One small gear on a motor shaft drives both jaws of a gripper, in opposite directions. Two racks run past it, one on each side, with their pitch lines 7 mm from the shaft's axis. The racks will be cut to match the tooth you choose, with a standard 20° profile; their faces are 7.5 mm wide.

The shaft is 6 mm in diameter with a key 2 mm wide that reaches 3.8 mm from the axis. The motor gives 2 N m, so each rack takes about 143 N, often at standstill while the gripper holds. Each jaw travels 19 mm. The gear must never bind between the racks, even when both are at the edge of their tolerance. It is greased once and enclosed. Annual need: 5,000.

The racks fix a pitch diameter of 14 mm, so the choice is the module. Module 1 gives 14 teeth and a root radius of 5.75 mm, which leaves about 1.6 mm of metal over the keyway's corners. Module 2 would give seven teeth and less than 0.5 mm there.

With a width of 7.5 mm, equal to the racks, 143 N stresses a tooth to about 143 / (7.5 x 1 x 0.28) = 68 MPa. That is low for C45. Hardening is for wear, because the same teeth always meet the same gaps of the racks: 19 mm of travel turns the gear by only 155°.

Each tooth is 0.1 mm thinner than standard at the pitch line, so the gear cannot wedge between its two racks. The blank is turned and hobbed, and the keyway is broached to 4 mm from the axis, 0.2 mm clear of the key's top. The 6 mm bore is ground after hardening, to run true.

CAD program (build123d, mm):

```python
"""Pinion."""

from math import acos, cos, pi, radians, sin, tan
from build123d import *

class Sizes:
    """The named sizes of one piece or group."""

    def __init__(self, **sizes):
        vars(self).update(sizes)


PINION = Sizes(module=1, teeth=14, bore=6, key=2, key_to=4, wide=7.5, backlash=0.1)


def polar(r, angle, z=0):
    return (r * cos(radians(angle)), r * sin(radians(angle)), z)


CUT = Mode.SUBTRACT
PITCH_R = PINION.module * PINION.teeth / 2

m, teeth, angle = PINION.module, PINION.teeth, radians(20)
base, root, tip = PITCH_R * cos(angle), PITCH_R - 1.25 * m, PITCH_R + m
half = (pi * m / 2 - PINION.backlash) / (2 * PITCH_R) + tan(angle) - angle
flank = [(r, (half - tan(acos(base / r)) + acos(base / r)) * 180 / pi) for r in (base + (tip - base) * k / 4 for k in range(5))]
with BuildSketch() as tooth:
    with BuildLine():
        for side in (1, -1):
            Spline(*[polar(r, side * turn) for r, turn in flank])
            Line((0, 0), polar(base, side * flank[0][1]))
        ThreePointArc(polar(tip, flank[-1][1]), (tip, 0), polar(tip, -flank[-1][1]))
    make_face()
with BuildPart() as pinion:
    with BuildSketch():
        Circle(root)
        with PolarLocations(0, teeth):
            add(tooth.sketch)
        Circle(PINION.bore / 2, mode=CUT)
        Rectangle(PINION.key_to, PINION.key, align=(Align.MIN, Align.CENTER), mode=CUT)  # DIN 6885
    extrude(amount=PINION.wide)

result = pinion.part
```
